A 25 mm thick steel finger that holds felled stems turns on a 20 mm pin between two plates 70 mm apart, and needs a hub to be welded into it. The hub holds two bronze bushes, 23 mm outside and 25 mm long, near its ends; the finger sits 18.5 mm off its middle and loads the joint with up to 38 kN. A fixed stop bar begins 26 mm from the pin's axis, and with two fingers per machine 240 hubs are needed a year.

Length and bore follow from the joint: 68 mm leaves 1 mm at each plate, and the bushes need a 23 mm seat. What remains to choose is the wall.

I make the outside 42 mm. That leaves 5 mm to the stop bar and gives a wall of 9.5 mm, enough to take the finger's weld without burning into the seat. Because the finger sits off the middle, one bush carries about 36 kN, or 72 MPa on 20 × 25 mm, so its seat must stay round and supported along its whole length.

The hub is turned from thick S355 tube, which welds readily and saves drilling a solid bar. Heat on one side will still distort the bore, so it is reamed after welding. Both ends have 1 mm chamfers, which lead the bushes in.

CAD program (FreeCAD, mm):

```python
"""Finger hub."""

import FreeCAD as App
import Part
from FreeCAD import Vector

FINGER_BUSH = (20, 23, 25, 0, 0)
FINGER_HUB_D = 42
FINGER_HUB_H = 68

outside = FINGER_HUB_D
height = FINGER_HUB_H
bore = FINGER_BUSH[1]

hub = Part.makeCylinder(outside / 2, height)
hub = hub.cut(Part.makeCylinder(bore / 2, height + 2, Vector(0, 0, -1)))
result = hub.makeChamfer(1, [e for e in hub.Edges if isinstance(e.Curve, Part.Circle)])

Part.show(result)
```
